The tilting head of a rotary evaporator drive turns on a hollow trunnion in the housing, and we need the piece that closes the trunnion's rear end, keeps it from sliding out forward and turns with it through 35°. The trunnion's end face is the datum: 59 mm outside, 35 mm bore, two M4 threads 10 mm deep, opposite each other on a 48 mm circle; the housing's boss, 59 to 65 mm in diameter, ends 0.6 mm in front of it, and the rear cover's outer face lies 23.4 mm behind it, with a 75.6 mm hole that the piece should fill flush. A 4 mm cable and a 2 mm wire enter from the side, square to the line of the threads and within 7 mm of the datum; allow for a 150 N pull on the head, fitting from behind, and 4,000 pieces a year.

The piece must bridge 23.4 mm from trunnion to cover and catch a boss only 3 mm wide. Die casting in aluminium A380 gives this hollow shape directly; only two 4.5 mm holes are drilled before powder coating.

- **Ring:** 62.6 mm across at its end, it overlaps the boss by 1.8 mm, except at the cable notch. The 0.6 mm gap lets the head turn and spares the cast face any machining.
- **Screw pillars:** two pillars stand on the trunnion. With 4 mm under the heads, M4 x 12 screws get 8 mm of thread, and each carries 150 / 2 = 75 N. Wells 7.8 mm wide admit the heads from behind.
- **Cable notch:** 14 mm wide and 9 mm high, it is open at the ring's end, so the cap drops over cables already in place.
- **Disc:** 74 mm across, it turns in the cover's hole with about 0.7 mm to spare all round. Its 8 mm skirt ends well clear of the cables.

CAD program (CadQuery, mm):

```python
"""Pivot cap."""

from math import radians, tan
import cadquery as cq

SEAM = 24
PAD_FACE = 118
CAP_D = 74
SEAT_BACK = 59
TRUNNION_L = PAD_FACE - SEAM + 0.6
TRUNNION_PCD = 48
CAP_SCREWS = [(0, TRUNNION_PCD / 2), (0, -TRUNNION_PCD / 2)]


def rod(start, height, d, draft):
    """An upright round from start, where it is d across, that widens upward by draft degrees."""
    top = d / 2 + height * tan(radians(draft))
    return cq.Workplane(obj=cq.Solid.makeCone(d / 2, top, height, cq.Vector(*start)))


CAP_H, CAP_SKIRT, CAP_SEAT = PAD_FACE - TRUNNION_L, 8, 4


def cap_body(inset):
    body = rod((0, 0, CAP_H - CAP_SKIRT), CAP_SKIRT - inset, CAP_D + 0.6 - 2 * inset, -3.5 if inset else -2)
    return body.faces(">Z").edges().fillet(0.8)


def cap_casting():
    # the ring catches the end of the housing's boss when the head is pulled forward
    notch = cq.Workplane().center(-SEAT_BACK / 2, 0).rect(12, 14).extrude(9, taper=5)
    ring = (
        rod((0, 0, 0), CAP_H - 1, SEAT_BACK + 3.6, 2)
        .cut(rod((0, 0, 0), CAP_H - 1, SEAT_BACK - 1.4, -2))
        .cut(notch)
    )
    boss = (
        cq.Workplane()
        .center(0, TRUNNION_PCD / 2)
        .moveTo(6, 0)
        .lineTo(6, 5)
        .lineTo(-6, 5)
        .lineTo(-6, 0)
        .threePointArc((0, -6), (6, 0))
        .close()
        .extrude(CAP_H - 1, taper=-2)
    )
    cap = cap_body(0).cut(cap_body(2.5)).union(ring).union(boss).union(boss.mirror("XZ"))
    for p in CAP_SCREWS:
        cap = cap.cut(rod((*p, CAP_SEAT), CAP_H - CAP_SEAT, 7.8, 2.2))
        cap = cap.cut(rod((*p, CAP_H - 0.8), 0.8, 8.6, 45))
    return cap


cap_holes = cq.Workplane().pushPoints(CAP_SCREWS).circle(4.5 / 2).extrude(CAP_SEAT + 1)

result = cap_casting().cut(cap_holes)
```
